Inside an instrument's front housing, a display module has to be held against a foam gasket from behind. All positions are from the module's centre, seen from the rear.

- The module's back is a circuit board, 76.9 x 63.9 mm. Only its border may be pressed.
- On that back stand a 10-way connector, 27.4 x 5.8 mm and 7 mm high, 14.3 mm below centre, and a flat-cable socket, 32 x 5 mm and 2 mm high, 11.7 mm above centre. The connector is plugged in after assembly.
- Four screw bosses for 3 mm screws lie at 45.5 mm left and right, 15 mm up and down. With the gasket squeezed from 2 to 1.4 mm, their ends lie 2.1 mm behind the module's back.
- The pressure must be even round the gasket, which is 3.2 mm wide at its top and sides and 7.6 mm at its bottom. The housing's lip, against which it is squeezed, covers only its outer 1.75 mm at the top, 1.45 mm at the sides and 4.15 mm at the bottom.
- Indoors, 10 to 40 °C. Volume: 1,000 a year.

The screws sit outside the module and the pressure belongs on its border, so the part is a plate with a raised rim in front and a stiffening rib behind. The plate is 100 x 66 mm and 2 mm thick and rests on the four bosses. The rim stands 2.1 mm high, exactly the step from the bosses to the module's back. Tightening the screws to a stop therefore sets the gasket at 1.4 mm beside the screws, whatever the torque.

The rim is 75.9 x 62.9 mm outside and about 1.5 mm wide, so it runs just inside the board's edge all round. A 62 x 48 mm window clears both connectors and lets the plug in.

Plate and rim alone don't keep the pressure even. Above and below the window the plate is a strip of 9 x 2 mm with the rim on it, and no screw holds it between the sides. A soft foam, taken at 30 kPa, loads the lower strip with 4.15 x 0.03 = 0.125 N/mm, as only the part under the lip is squeezed. Over the window's 62 mm the strip alone (I about 19 mm⁴, E 2300 MPa) bows by 0.11 mm if its ends are held rigidly and by 0.55 mm if they can tilt, out of a squeeze of 0.6 mm; what it doesn't carry bends the module. So a rib 10 mm high and about 1.6 mm thick runs all round the back, in line with the rim and drafted towards the rear. It raises I to about 500 mm⁴, which makes the strip 26 times as stiff. Even taken from screw to screw, 91 mm, with ends that can tilt, it then bows by less than 0.1 mm. The rib clears the screw heads by over 4 mm and leaves 12 mm below the connector for putting in the plug.

ABS holds the rim's height well, and the part is inside, away from splashes. It is injection moulded in a plain two-plate tool: rim, rib and window are drafted or run straight through, and no slide is needed. The screw holes are 3.4 mm.

The part in build123d (millimetres):

```python
"""Display frame.

The origin lies in the plane of the bosses' ends, 92.3 mm below the module's centre; y points up and z forward, to the module.
"""

from build123d import *

RIB = 1.6
CLEAR_D = 3.4
DISPLAY_W, DISPLAY_H, DISPLAY_T, DISPLAY_S = 76.9, 63.9, 3.2, 92.3  # the panel, on a carrier board of the same size
LIP_T = 2.2
GASKET_SET = 1.4
BOSS_DEPTH = 10.5  # from the housing's front face to the bosses' ends, on which the frame rests
FRAME_T, FRAME_W, FRAME_H, FRAME_WINDOW = 2, 100, 66, (62, 48)
FRAME_RIB_H = 10  # from the plate's back
FRAME_HOLES = [(u, DISPLAY_S + s) for u in (-45.5, 45.5) for s in (-15, 15)]
BOARD_T = 1.6
DISPLAY_Z = -LIP_T - GASKET_SET

seat = BOSS_DEPTH + DISPLAY_Z - DISPLAY_T - BOARD_T
with BuildPart() as frame:
    with BuildSketch():
        with Locations((0, DISPLAY_S)):
            RectangleRounded(FRAME_W, FRAME_H, 4)
    extrude(amount=-FRAME_T, taper=2)
    with BuildSketch():  # the rim that bears on the display's back
        with Locations((0, DISPLAY_S)):
            RectangleRounded(DISPLAY_W - 1, DISPLAY_H - 1, 3)
    extrude(amount=seat, taper=2)
    with BuildSketch(Plane.XY.offset(seat)):
        with Locations((0, DISPLAY_S)):
            RectangleRounded(DISPLAY_W - 1 - 2 * RIB, DISPLAY_H - 1 - 2 * RIB, 1.5)
    extrude(amount=-seat, taper=2, mode=Mode.SUBTRACT)
    with BuildSketch(Plane.XY.offset(-FRAME_T)):  # the rib behind the rim, which keeps the strips above and below the window straight
        with Locations((0, DISPLAY_S)):
            RectangleRounded(DISPLAY_W - 1, DISPLAY_H - 1, 3)
    extrude(amount=-FRAME_RIB_H, taper=1)
    with BuildSketch(Plane.XY.offset(-FRAME_T - FRAME_RIB_H)):
        with Locations((0, DISPLAY_S)):
            RectangleRounded(DISPLAY_W - 1 - 2 * RIB, DISPLAY_H - 1 - 2 * RIB, 1.5)
    extrude(amount=FRAME_RIB_H, taper=1, mode=Mode.SUBTRACT)
    with BuildSketch():
        with Locations(*FRAME_HOLES):
            Circle(CLEAR_D / 2)
        with Locations((0, DISPLAY_S)):
            RectangleRounded(*FRAME_WINDOW, 4)
    extrude(amount=-FRAME_T, mode=Mode.SUBTRACT)

result = frame.part
```
